Design the piece that anchors the handle of a hand-held pipe welder to its control box. It lies against the inside of the box's back wall, which is 1 mm steel, and stays fixed to it for good. Take the handle's axis as datum. The wall has a 26 mm hole there; its flat is 41 mm wide, and 8 mm vents lie 40 mm above and below the axis.

The handle is a 20 × 1 mm steel tube, welded square to this piece through the hole. Inside the tube runs the mains cord. Its snap-in strain relief sits in this piece, on the axis, and needs a 12 mm hole with flats 10.8 mm apart in a panel no thicker than 2.4 mm. It must hold a 60 N pull.

The worst handle load is 12.5 N m sideways. Yearly need: 50,000.

A flat blank of S355, pierced and blanked in one stroke, does both jobs. The thickness is caught between them: the strain relief allows 2.4 mm at most, and the handle wants as much as it can get. I take 2 mm.

The 1 mm wall is too limp at the edge of its hole to back the plate there. The load goes out to the wall's folds, 41 mm apart, which take 12,500 / 41 = 305 N each, 10.5 mm beyond the tube's rim. On a strip as wide as the tube, the bending stress is 305 × 10.5 / (20 × 2² / 6) = 240 MPa, about two thirds of the yield. A 1 mm plate would see four times that and bend. On the pushed side the spot welds to the wall do the holding; that is to be tried.

At 40 × 56 mm the plate fills the wall's flat with 0.5 mm to spare each side and stays 8 mm clear of the vents. This leaves a wide lap for the welds. The hole is the strain relief's own shape, and its flats stop it turning.

CAD program (FreeCAD, mm):

```python
"""Handle plate."""

import math

import FreeCAD as App
import Part
from FreeCAD import Vector

HANDLE_PLATE_W = 40
HANDLE_PLATE_H = 56
HANDLE_PLATE_T = 2
HANDLE_PLATE_R = 3
BUSH_HOLE = 12
BUSH_FLATS = 10.8

plate = Part.makeBox(
    HANDLE_PLATE_W,
    HANDLE_PLATE_H,
    HANDLE_PLATE_T,
    Vector(-HANDLE_PLATE_W / 2, -HANDLE_PLATE_H / 2, 0),
)
corners = [e for e in plate.Edges if abs(e.CenterOfMass.z - HANDLE_PLATE_T / 2) < 1e-6]
plate = plate.makeFillet(HANDLE_PLATE_R, corners)

# seat of the cord bush
r = BUSH_HOLE / 2
y = BUSH_FLATS / 2
x = math.sqrt(r**2 - y**2)
seat = Part.Wire([
    Part.Arc(Vector(x, -y, 0), Vector(r, 0, 0), Vector(x, y, 0)).toShape(),
    Part.LineSegment(Vector(x, y, 0), Vector(-x, y, 0)).toShape(),
    Part.Arc(Vector(-x, y, 0), Vector(-r, 0, 0), Vector(-x, -y, 0)).toShape(),
    Part.LineSegment(Vector(-x, -y, 0), Vector(x, -y, 0)).toShape(),
])
plate = plate.cut(Part.Face(seat).extrude(Vector(0, 0, HANDLE_PLATE_T)))

result = plate
Part.show(result)
```
